A rear wheel of our toy robot turns together with its 2.0 mm steel axle, and this bush is the axle's only bearing. It mounts on a wooden lug 3 mm thick.

From the lug's inner face, outward positive:

- lug: 0 to 3, with a 4.6 mm hole for the bush and a 2.2 mm hole 5.5 mm to either side, level with the axle, for 2 mm self-tapping screws 7 mm long, driven from outside
- wheel hub: begins at 4.25
- collar on the axle: begins at -5.75
- middle of the tyre: 10.75

Leave 0.25 mm to both hub and collar. A wooden disc lies 5 mm above the axle. The wheel carries 1 N while rolling at 200 rpm. When a child leans on the robot it carries 21 N, with up to 15 N sideways at the floor, 10 mm below the axle. It must not cock by more than 1°. There will be no oil. Yearly need: 40,000.

Running dry on steel calls for acetal, and the flange, boss and bore come out of one mould.

Cocking decides the length. The bore is 2.1 mm for free running, so the axle has 0.1 mm of play. A bush only as long as the lug is thick would let it tilt by 1.9°. I use all the room between collar and hub: a 4 mm spigot passes through the lug and a boss ends 5.5 mm inside it. Over 9.5 mm the tilt is 0.6°.

The length also helps under load. With both loads at the tyre, the outer end of the bore carries (21 × 16.25 + 15 × 10) / 9.5 = 52 N.

The flange is 17.4 by 6.4 mm and 5 mm thick, and lies against the lug's inner face. Its half height of 3.2 mm stays clear of the disc above. Two 1.5 mm pilots, 4.3 mm deep and closed at the end, take the screws, which reach 7 - 3 = 4 mm into the flange. They decide its thickness: out of a 2.5 mm flange each sharp point would stand 7 - 3 - 2.5 = 1.5 mm, where a child's finger can reach it from below. At 5 mm, 0.7 mm of acetal closes each pilot, and the flange still ends 0.75 mm short of the collar. The spigot is 4.4 mm across and has a lead-in at its end.

CAD program (build123d, mm):

```python
"""Axle bush. The flange's back lies on z = 0, against the lug's inner face; +z points inward, opposite to the brief's count."""

import math
from build123d import *

UP = (Align.CENTER, Align.CENTER, Align.MIN)
SMALL_PILOT = 1.5
SHAFT_D = 2
RUN_PLAY = 0.1
RUN_BORE = SHAFT_D + RUN_PLAY
LEAD_IN = 0.3
DRAFT = 1
SLOPE = math.tan(math.radians(DRAFT))
BUSH_D, BUSH_L, BUSH_FLANGE_T, BUSH_SCREW_Y = 6, 5.5, 5, 5.5
BUSH_PILOT_L = 4.3  # closed at the end, so that the flange covers the screws' points
SPIGOT_D, SPIGOT_L = 4.4, 4  # the bush runs on through the lug, up to the wheel


def boss(d, root, tip):
    """A round boss along z, d across at its root, with draft toward its tip."""
    height = abs(tip - root)
    with BuildPart() as stud:
        with Locations(Location((0, 0, root), (0 if tip > root else 180, 0, 0))):
            Cone(d / 2, d / 2 - height * SLOPE, height, align=UP)
    return stud.part


def bore(d, mouth, end):
    """A shaft's hole along z, with a lead-in at its mouth."""
    way = math.copysign(LEAD_IN, end - mouth)
    with BuildPart() as hole:
        with BuildSketch(Plane.XZ):
            Polygon((0, mouth), (d / 2 + LEAD_IN / 2, mouth), (d / 2, mouth + way), (d / 2, end), (0, end), align=None)
        revolve(axis=Axis.Z)
    return hole.part


with BuildPart() as bush:
    with BuildSketch():
        SlotCenterToCenter(2 * BUSH_SCREW_Y, BUSH_D + 0.4)
    extrude(amount=BUSH_FLANGE_T)
    add([boss(BUSH_D, BUSH_FLANGE_T, BUSH_L), boss(SPIGOT_D, 0, -SPIGOT_L)])
    chamfer(bush.edges().group_by(Axis.Z)[0], LEAD_IN)
    add(bore(RUN_BORE, BUSH_L, -SPIGOT_L), mode=Mode.SUBTRACT)
    with GridLocations(2 * BUSH_SCREW_Y, 0, 2, 1):
        add(bore(SMALL_PILOT, 0, BUSH_PILOT_L), mode=Mode.SUBTRACT)

result = bush.part
```
